This part closes a CF40 port and carries everything in a vacuum pump head. Datum: the sealing face and its centre, with angles from the earth stud, anticlockwise as seen from the vacuum side.
- Port, ISO 3669: 70 mm across, 12.7 mm thick, six 6.7 mm holes on 58.7 mm starting at 30°, knife tip on 41.9 mm and 0.65 mm down, copper gasket 48.15 x 37 x 2 mm.
- Three feedthrough tubes, 12.46 mm, on a 22 mm circle at 0, 120 and 240°. They end 1.5 mm below the face and are welded there.
- A central rod with a 4.96 x 10.5 mm spigot, its shoulder at the same depth, also welded.
- An M5 earth stud at 0° on the bolt circle, 10 mm engaged from the air side.
- Three 1.6 mm label pins reaching 3.2 mm into the air side, on 41 mm at 90, 200 and 330°.

It sees 1 bar, 350 °C bakes and a leak limit of 1e-9 mbar l/s. 300 a year.

A knife edge that must bite copper after many bakes, and welds to thin tubes, point to 304L. I turn it, with the whole knife edge cut in one chucking so that no tool mark crosses the seal.

The edge has a 20° outer flank and a 70° inner side. The 48.3 mm recess centres the gasket. At the flank's root a 0.9 mm flat, about 1.5 mm down, makes room for a slim grooving tool. A leak-test groove crosses the rim.

The floor lies 1.5 mm down, level with the tube ends, so all four weld seams are open to the laser. The tube bores are 12.5 mm and the centre hole 5 mm, which leaves 0.04 mm on the diameter. The tube bores have a 0.3 mm lead-in on the air side, where the tubes enter.

Pin holes are blind, 4.5 mm deep, because they lie inside the gasket's circle. The earth thread can go right through, since it lies outside the seal.

The part in CadQuery (millimetres):

```python
"""Flange."""

from math import cos, radians, sin, tan
import cadquery as cq

FLANGE_D, FLANGE_T, FLANGE_CHAMFER = 70, 12.7, 0.7
BOLTS, BOLT_CIRCLE, BOLT_HOLE, BOLT_START = 6, 58.7, 6.7, 30
RECESS_D, RECESS_DEPTH = 48.3, 1.2
KNIFE_D, KNIFE_DEPTH, KNIFE_FLANK, KNIFE_BACK = 41.9, 0.65, 20, 70
KNIFE_FOOT_D = KNIFE_D - 2 * (RECESS_DEPTH - KNIFE_DEPTH) / tan(radians(KNIFE_BACK))
ROOT_W, ROOT_R = 0.9, 0.2  # flat between flank and wall, well below the gasket
ROOT_DEPTH = KNIFE_DEPTH + ((RECESS_D - KNIFE_D) / 2 - ROOT_W) * tan(radians(KNIFE_FLANK))
FLOOR_D, FLOOR_STEP = 38.5, 0.3
FLOOR_DEPTH = RECESS_DEPTH + FLOOR_STEP
RIM_GROOVE_R, RIM_GROOVE_DEPTH = 0.75, 0.5
LEAK_ANGLE, LEAK_R, LEAK_DEPTH = 120, 1.5, 0.6
EDGE, LEAD_IN = 0.2, 0.3  # broken edges, and chamfers that start a close fit
EARTH_THREAD = 5
EARTH_MOUTH = 5.6
WAYS, ROD_CIRCLE = 3, 22
SEAT_D = 12.5
CENTRE_HOLE = 5
PIN_CIRCLE, PIN_ANGLES = 41, (90, 200, 330)  # uneven, so that the label fits one way only
PIN_D = 1.6
PIN_DEPTH = 4.5
PIN_SPOTS = [(PIN_CIRCLE / 2 * cos(radians(angle)), PIN_CIRCLE / 2 * sin(radians(angle))) for angle in PIN_ANGLES]


def circles(body, diameter):
    """The round edges of one diameter."""
    return body.edges("%CIRCLE").filter(lambda edge: abs(2 * edge.radius() - diameter) < 0.01)


flange = cq.Workplane("XY").circle(FLANGE_D / 2).extrude(-FLANGE_T)
flange = circles(flange, FLANGE_D).chamfer(FLANGE_CHAMFER)

# gasket recess with its knife edge, and the rim groove
recess = (
    cq.Workplane("XZ")
    .polyline([
        (0, 0), (0, -FLOOR_DEPTH), (FLOOR_D / 2 - FLOOR_STEP, -FLOOR_DEPTH), (FLOOR_D / 2, -RECESS_DEPTH),
        (KNIFE_FOOT_D / 2, -RECESS_DEPTH), (KNIFE_D / 2, -KNIFE_DEPTH), (RECESS_D / 2 - ROOT_W, -ROOT_DEPTH),
    ])
    .lineTo(RECESS_D / 2 - ROOT_R, -ROOT_DEPTH)
    .tangentArcPoint((ROOT_R, ROOT_R))
    .lineTo(RECESS_D / 2, 0)
    .close()
    .revolve(360, (0, 0, 0), (0, 1, 0))
)
rim_groove = (
    cq.Workplane("XZ")
    .moveTo(FLANGE_D / 2 - RIM_GROOVE_DEPTH + RIM_GROOVE_R, -FLANGE_T / 2)
    .circle(RIM_GROOVE_R)
    .revolve(360, (0, 0, 0), (0, 1, 0))
)
flange = flange.cut(recess).cut(rim_groove)

# leak-test groove
leak_groove = (
    cq.Workplane("YZ")
    .moveTo(0, LEAK_R - LEAK_DEPTH)
    .circle(LEAK_R)
    .extrude(FLANGE_D)
    .rotate((0, 0, 0), (0, 0, 1), LEAK_ANGLE)
)
flange = flange.cut(leak_groove)

flange = flange.polarArray(BOLT_CIRCLE / 2, BOLT_START, 360, BOLTS).hole(BOLT_HOLE)
flange = flange.pushPoints([(0, 0)]).hole(CENTRE_HOLE)
flange = circles(flange, BOLT_HOLE).add(circles(flange, CENTRE_HOLE).edges("<Z")).chamfer(EDGE)

flange = flange.pushPoints([(BOLT_CIRCLE / 2, 0)]).cskHole(EARTH_THREAD, EARTH_MOUTH, 90)

flange = flange.polarArray(ROD_CIRCLE / 2, 0, 360, WAYS).hole(SEAT_D)
flange = circles(flange, SEAT_D).edges("<Z").chamfer(LEAD_IN)

pin_holes = (
    cq.Workplane("XY", origin=(0, 0, -FLANGE_T))
    .pushPoints(PIN_SPOTS)
    .circle(PIN_D / 2)
    .extrude(PIN_DEPTH)
)
result = flange.cut(pin_holes)
```
